- Housing of an outboard's charging regulator. It covers a window in the engine's water jacket, and its other side stays open for assembly and a resin fill.
- Datum: middle of the engine face; x along the unit, depth measured away from the engine.
- M6 bolts: (-34.5, 32.5), (34.5, 32.5), (34.5, -32.5), (-29.5, -32.5).
- Engine's seal ring: 2.6 mm cord, corners of 7 mm radius, just within (-50.5, -27.5), (50.5, -27.5), (50.5, 27.5), (29, 27.5), (22.5, 21), (-16, 21), (-50.5, 5).
- M6 threads, 10 mm full, opening away from the engine: (0, -28), (0, 38).
- Power stage: flat back 97 x 36.3 mm, centred, bonded through 0.25 mm film; 14.3 mm high; sheds 105 W.
- A socket at each end, end faces 109 mm apart. Its neck is 31.1 mm wide, enters from the open side and stops 5.5 mm from the engine face.
- Water: 2 bar, 60 °C. Salt spray outside.
- 20,000 a year.

The case must pass heat, hold pressure and carry threads, so it is one aluminium die casting, painted against salt.

It is 22 mm high in all: a tray under a 7 mm flange whose four ears reach the bolts. Gussets either side of each bolt tie the flange to the tray. The groove, 3.5 x 2 mm, squeezes the cord by 23 %. Four bumps in it pinch the ring during fitting.

The floor is 3.5 mm thick over the power stage and 2.5 mm under the groove. At 2 bar over a 38 mm span it sees at most 0.75 × 0.2 × 38²/2.5² = 35 MPa. A seat milled into the floor gives the film a flat face, and its rim locates the stage with 0.15 mm of play.

The end walls have open slots, 31.5 mm wide and 16.5 mm deep, so the sockets drop in. The far thread stands outside the flange on a long boss. A 3.5 mm slit cores its web, because 13 mm of solid metal would turn porous.

CAD program (CadQuery, mm):

```python
"""Case: x and y as in the brief, but z runs toward the engine, from the open rim at 0 to the engine face at 22."""

from math import cos, degrees, radians, sqrt, tan

import cadquery as cq

LENGTH, WIDTH, HEIGHT = 109, 44.5, 22
PARTING_Z, DRAFT, CORE_DRAFT = 20, 1.2, 2.3
TRAY_R, ROOT_R = 2.5, 1
FLANGE_Z, FLANGE_Y, FLANGE_EDGE_R, FACE_EDGE_R = 15, 29.5, 1, 0.4
EAR_R, EAR_ROOT_R, CORNER_R, SHOULDER_R = 6.5, 4, 5, 1.5
BOLT_X, ODD_BOLT_X, BOLT_Y = 34.5, -29.5, 32.5
BOLTS = [(-BOLT_X, BOLT_Y), (BOLT_X, BOLT_Y), (BOLT_X, -BOLT_Y), (ODD_BOLT_X, -BOLT_Y)]
BOLT_D, BOLT_CHAMFER = 6.6, 0.3  # ISO 273 medium, for M6
RIB_OFFSET, RIB_ROOT_Y, RIB_TOE_Y, RIB_ROOT_T, RIB_TOE_T = 10, 28.5, 22.3, 2.2, 1.6
BOSSES = [(0, -28), (0, 38)]
BOSS_D, DOME_Z, DOME_R, PAD_W = 13, 12.5, 6.6, 23
WEB_CORE_Y, WEB_CORE_W, WEB_CORE_DEPTH = 29.5, 3.5, 14
MARK_XS, MARK_L, MARK_DEPTH = (-45, -15, 15, 45), 10, 0.15  # where the ejectors bear on the rim
RECESS_D, RECESS_DEPTH = 7, 1.5
THREAD_D, THREAD_PITCH = 6, 1  # ISO 261 M6
THREAD_DEPTH, DRILL_DEPTH, DRILL_POINT = 14, 15.5, 140  # with the tap's lead of 2.5, which leaves 10 of full thread
POCKET_L, POCKET_W, POCKET_R = 105, 39.5, 1.5
FLOOR_Z, FLOOR_R = 16.9, 0.7
SEAT_Z, SEAT_PLAY = 17.5, 0.15  # a seat milled flat into the floor; its rim locates sheet and power stage
SLOT_W, SLOT_DEPTH = 31.5, 16.5  # the slots' floors lie behind the sockets' collars
GROOVE_X, GROOVE_Y, GROOVE_BACK_Y = 50.5, 27.5, 21
SLANT_Y, SLANT_ANGLE, STEP_X = 5, 25, 22.5
GROOVE_R, GROOVE_W, GROOVE_DEPTH, GROOVE_DRAFT, GROOVE_FLOOR_R = 7, 3.5, 2, 5, 0.5
LIP_W, LIP_DROP, ISLAND_DROP, ISLAND_DRAFT = 1.2, 0.2, 1, 15
BUMP_R, BUMP_OUT = 1.5, 1.1  # each bump pinches the cord by 0.3
CARRIER_L = 97
CARRIER_W = 36.3
CARRIER_R = 4


def slope(angle):
    return tan(radians(angle))


def drafted(outline, start, end, angle):
    """The outline at height start, extruded to height end and narrowing by the angle."""
    solid = outline.extrude(abs(end - start), taper=angle)
    if end < start:
        solid = solid.mirror("XY")
    return solid.translate((0, 0, start))


def rounded(corners, inset=0):
    """An outline through corners (x, y, radius), counter-clockwise."""
    points = [cq.Vector(x, y) for x, y, _ in corners]
    face = cq.Face.makeFromWires(cq.Wire.makePolygon(points, close=True))
    for x, y, radius in corners:
        face = face.fillet2D(radius, cq.NearestToPointSelector((x, y, 0)).filter(face.Vertices()))
    wire = face.outerWire()
    if inset:
        wire = wire.offset2D(-inset)[0]
    return cq.Workplane("XY").add(wire).toPending()


def oblong(length, width, radius):
    """A rounded rectangle, centred on the origin."""
    x, y = length / 2, width / 2
    return rounded([(-x, -y, radius), (x, -y, radius), (x, y, radius), (-x, y, radius)])


def flange_outline():
    """Four ears with flanks at 45 degrees; the odd one leaves a square corner."""
    end, tip = LENGTH / 2, BOLT_Y + EAR_R * sqrt(2)
    flank, shoulder = tip - FLANGE_Y, tip - (end - BOLT_X)
    return rounded([
        (-end, -FLANGE_Y, CORNER_R), (ODD_BOLT_X - flank, -FLANGE_Y, EAR_ROOT_R), (ODD_BOLT_X, -tip, EAR_R),
        (ODD_BOLT_X + flank, -FLANGE_Y, EAR_ROOT_R), (BOLT_X - flank, -FLANGE_Y, EAR_ROOT_R), (BOLT_X, -tip, EAR_R),
        (end, -shoulder, SHOULDER_R), (end, shoulder, SHOULDER_R), (BOLT_X, tip, EAR_R),
        (BOLT_X - flank, FLANGE_Y, EAR_ROOT_R), (flank - BOLT_X, FLANGE_Y, EAR_ROOT_R), (-BOLT_X, tip, EAR_R),
        (-end, shoulder, SHOULDER_R)])


def groove_outline(inset=0):
    slant_end = (GROOVE_BACK_Y - SLANT_Y) / slope(SLANT_ANGLE) - GROOVE_X
    step_end = STEP_X + GROOVE_Y - GROOVE_BACK_Y
    points = [(-GROOVE_X, -GROOVE_Y), (GROOVE_X, -GROOVE_Y), (GROOVE_X, GROOVE_Y), (step_end, GROOVE_Y),
              (STEP_X, GROOVE_BACK_Y), (slant_end, GROOVE_BACK_Y), (-GROOVE_X, SLANT_Y)]
    return rounded([(x, y, GROOVE_R) for x, y in points], inset)


def seal_recess():
    """Groove, lip and island; beside each bolt a bump pinches the ring."""
    floor = HEIGHT - GROOVE_DEPTH
    lip_foot = GROOVE_W - (GROOVE_DEPTH - LIP_DROP) * slope(GROOVE_DRAFT)
    recess = (
        drafted(groove_outline(), HEIGHT, floor, GROOVE_DRAFT)
        .cut(drafted(groove_outline(lip_foot), floor, HEIGHT - LIP_DROP, GROOVE_DRAFT))
        .union(drafted(groove_outline(GROOVE_W + LIP_W), HEIGHT - LIP_DROP, HEIGHT - ISLAND_DROP, ISLAND_DRAFT))
    )
    recess = (
        recess.edges()
        .filter(lambda e: e.BoundingBox().zmax < HEIGHT - ISLAND_DROP + 0.1)
        .fillet(GROOVE_FLOOR_R)
    )
    back = GROOVE_Y + BUMP_R - BUMP_OUT
    on_slant = SLANT_Y + (GROOVE_X - BOLT_X) * slope(SLANT_ANGLE) + (BUMP_R - BUMP_OUT) / cos(radians(SLANT_ANGLE))
    bumps = (
        cq.Workplane("XY", origin=(0, 0, floor))
        .pushPoints([(-BOLT_X, on_slant), (BOLT_X, back), (BOLT_X, -back), (ODD_BOLT_X, -back)])
        .circle(BUMP_R + GROOVE_DEPTH * slope(GROOVE_DRAFT))
        .extrude(GROOVE_DEPTH, taper=GROOVE_DRAFT)
    )
    return recess.cut(bumps)


def dome_rooms():
    """The two rooms outside the flange in which the bosses end in domes."""
    top, outside, side = PARTING_Z - DOME_Z, BOSSES[1][1] + BOSS_D, PAD_W / 2

    def section(y, half):
        return [(-half, y), (half, y), (half, outside + half), (-half, outside + half)]

    room = (
        cq.Workplane("XY", origin=(0, 0, DOME_Z))
        .polyline(section(FLANGE_Y + top * slope(DRAFT), side)).close()
        .workplane(offset=top)
        .polyline(section(FLANGE_Y, side + top * slope(3))).close()
        .loft()
    )
    return room.union(room.mirror("XZ"))


def bosses():
    """Two tapped bosses, each on a flat pad at the flange's edge."""
    near, far = BOSSES[0][1], BOSSES[1][1]
    width = BOSS_D + 2 * FLANGE_Z * slope(DRAFT)
    slot = cq.Workplane("XY").moveTo(0, (near + far) / 2).slot2D(far - near + width, width, 90)
    pad = (
        cq.Workplane("XY", origin=(0, 0, FLANGE_Z))
        .rect(PAD_W, 2 * FLANGE_Y + 1)
        .extrude(PARTING_Z - FLANGE_Z)
    )
    diagonal = DOME_R * sqrt(0.5)
    crown = (
        cq.Workplane("XY", origin=(0, 0, DOME_Z))
        .moveTo(0, near - DOME_R)
        .threePointArc((diagonal, near - diagonal), (DOME_R, near))
        .lineTo(DOME_R, far)
        .threePointArc((diagonal, far + diagonal), (0, far + DOME_R))
        .close()
        .revolve(180, (0, 0, 0), (0, -1, 0))
    )
    return drafted(slot, FLANGE_Z, 0, DRAFT).union(pad).cut(dome_rooms()).union(crown)


def web_core():
    return (
        cq.Workplane("XY")
        .moveTo(0, WEB_CORE_Y / 2)
        .slot2D(WEB_CORE_Y, WEB_CORE_W, 90)
        .extrude(WEB_CORE_DEPTH, taper=CORE_DRAFT)
        .faces(">Z").edges().fillet(ROOT_R)
    )


def rib():
    """A gusset from the rim to the flange, with a round nose."""
    return (
        cq.Workplane("XY")
        .moveTo(0, RIB_TOE_Y - 5).slot2D(10, RIB_TOE_T, 90)
        .workplane(offset=FLANGE_Z + 1)
        .moveTo(0, RIB_ROOT_Y - 5).slot2D(10, RIB_ROOT_T, 90)
        .loft(ruled=True)
    )


def pocket():
    """The inside of the tray."""
    return (
        drafted(oblong(POCKET_L, POCKET_W, POCKET_R), 0, FLOOR_Z, CORE_DRAFT)
        .faces(">Z").edges().fillet(FLOOR_R)
    )


def seat():
    return (
        cq.Workplane("XY", origin=(0, 0, FLOOR_Z))
        .rect(CARRIER_L + 2 * SEAT_PLAY, CARRIER_W + 2 * SEAT_PLAY)
        .extrude(SEAT_Z - FLOOR_Z)
        .edges("|Z").fillet(CARRIER_R + SEAT_PLAY)
    )


def is_root(body, edge):
    """True where ribs, bosses, tray and flange meet in a sharp inside corner."""
    middle = edge.positionAt(0.5)
    reach = BOLT_X + RIB_OFFSET + RIB_ROOT_T
    if not (abs(middle.x) < reach and POCKET_W / 2 < abs(middle.y) < RIB_ROOT_Y - 0.4
            and 1 < middle.z < FLANGE_Z + 0.1):
        return False
    a, b = (face.normalAt(middle) for face in body.faces().vals() if any(edge.isSame(e) for e in face.Edges()))
    return degrees(a.getAngle(b)) > 30


def case_body():
    """The case without its holes and its seat."""
    case = (
        drafted(flange_outline(), PARTING_Z, HEIGHT, DRAFT)
        .union(drafted(flange_outline(), PARTING_Z, FLANGE_Z, DRAFT))
        .faces("<Z").edges().fillet(FLANGE_EDGE_R)
        .faces(">Z").edges().fillet(FACE_EDGE_R)
        .union(drafted(oblong(LENGTH, WIDTH, TRAY_R), PARTING_Z, 0, DRAFT))
        .union(bosses())
    )
    for x, y in BOLTS:
        web = rib().rotate((0, 0, 0), (0, 0, 1), 0 if y > 0 else 180)
        for side in (-1, 1):
            case = case.union(web.translate((x + side * RIB_OFFSET, 0, 0)))
    body = case
    case = body.edges().filter(lambda e: is_root(body, e)).fillet(ROOT_R)

    half, top = SLOT_W / 2, SLOT_W / 2 - SLOT_DEPTH * slope(DRAFT)
    slots = (
        cq.Workplane("YZ")
        .polyline([(-half, 0), (half, 0), (top, SLOT_DEPTH), (-top, SLOT_DEPTH)]).close()
        .extrude(LENGTH, both=True)
    )
    marks = (
        cq.Workplane("XY")
        .pushPoints([(x, 0) for x in MARK_XS])
        .box(MARK_L, 2 * FLANGE_Y, 2 * MARK_DEPTH)
    )
    return case.cut(pocket()).cut(slots).cut(seal_recess()).cut(web_core()).cut(marks)


def make_case():
    tap_r = (THREAD_D - THREAD_PITCH) / 2
    tip = tap_r / slope(DRILL_POINT / 2)
    case = (
        case_body()
        .cut(seat())
        .copyWorkplane(cq.Workplane("YX", origin=(0, 0, FLANGE_Z)))
        .pushPoints([(y, x) for x, y in BOLTS])
        .cskHole(BOLT_D, BOLT_D + 2 * BOLT_CHAMFER, 90)
    )
    for x, y in BOSSES:
        bore = (
            cq.Workplane("XZ", origin=(x, y, 0))
            .polyline([(0, 0), (RECESS_D / 2, 0), (RECESS_D / 2, RECESS_DEPTH), (THREAD_D / 2, RECESS_DEPTH),
                       (THREAD_D / 2, THREAD_DEPTH), (tap_r, THREAD_DEPTH), (tap_r, DRILL_DEPTH), (0, DRILL_DEPTH + tip)])
            .close()
            .revolve(360, (0, 0, 0), (0, 1, 0))
        )
        case = case.cut(bore)
    return case


result = make_case()
```
